Beside each drive wheel of an indoor vehicle, an arch in the chassis wall opens toward live electronics. This part closes the arch against grit and stray leads. Datum: the top of the electronics' plate, on the vehicle's centre line, above the wheel axle.

- The plate is 4 mm steel and may be tapped. Its edge is 200 mm out, and it runs from 132 ahead of the axle to 72 behind.
- The wall's inner face is 203 out. The arch is 190 wide and rises 51 above the plate.
- The tyre's inner face is 205 out; on a bump the tyre rises 11 above the plate. It must never touch.
- A switching unit on the plate reaches 176 out.
- Only the arch above the plate's level has to be closed; gaps of up to 8 mm are allowed.
- One shape should serve both sides of the vehicle.
- No load beyond a hand's push. 240 a year.

There are 3 mm between the plate's edge and the wall, and that is where the screen goes: 2 mm galvanised sheet, standing 200 to 202 mm out. It clears the wall by 1 mm and the tyre by 3.

The upright is 204 mm wide and 54 high, so it overlaps the arch by 7 mm at each side and by 3 at the top. One bend turns it inwards into a foot that ends 179 out, 3 mm short of the switching unit. Two M4 screws, 100 apart, hold it to the plate.

The plate ends 72 mm behind the axle, so the foot is only 140 wide, centred on the axle. That symmetry lets the same piece, turned half round, fit the other side. Beyond the foot the upright starts 6 mm above the plate, which frees the bend's ends and stays within the allowed gap.

Laser-cut, bent galvanised sheet needs no coating.

The model, in OpenSCAD:

```openscad
// Wheel guard. It stands on the power plate and shuts the wall's arch between the tyre and the electrics. Origin: the plate's top, on the vehicle's centre line, above the axle.

$fn = 96;
eps = 0.01;

WIDTH = 580;
TRAY_T = 2;
POWER_W = 400;
WHEEL_GUARD_L = 204;
WHEEL_GUARD_H = 54;
WHEEL_GUARD_FOOT = [179, 140];
WHEEL_GUARD_HOLES = [for (y = [-50, 50]) [187, y]];
CLEAR_4 = 4.5;

function arc(c, r, a0, a1, n = $fn / 4) =
    [for (i = [0 : n]) let (a = a0 + (a1 - a0) * i / n) c + r * [cos(a), sin(a)]];

module drill(d, depth) {
    translate([0, 0, -depth - eps])
        cylinder(d = d, h = depth + 2 * eps);
}

// The section of sheet t thick, from x0 along the plate and up the outer face x1 to height h, with an inner radius of t.
module bent(x0, x1, h, t) {
    c = [x1 - 2 * t, 2 * t];
    polygon(concat(
        [[x0, 0]],
        arc(c, 2 * t, -90, 0),
        [[x1, h], [x1 - t, h]],
        arc(c, t, 0, -90),
        [[x0, t]]
    ));
}

SIDES = [1, -1];

difference() {
    rotate([90, 0, 0])
        linear_extrude(WHEEL_GUARD_L, center = true)
            bent(WHEEL_GUARD_FOOT[0], POWER_W / 2 + TRAY_T, WHEEL_GUARD_H, TRAY_T);
    for (s = SIDES)
        scale([1, s, 1])
            translate([0, WHEEL_GUARD_FOOT[1] / 2, -eps])
                cube([WIDTH, WHEEL_GUARD_L - WHEEL_GUARD_FOOT[1] / 2, 3 * TRAY_T + eps]);
    for (p = WHEEL_GUARD_HOLES)
        translate([p[0], p[1], TRAY_T])
            drill(CLEAR_4, TRAY_T);
}
```
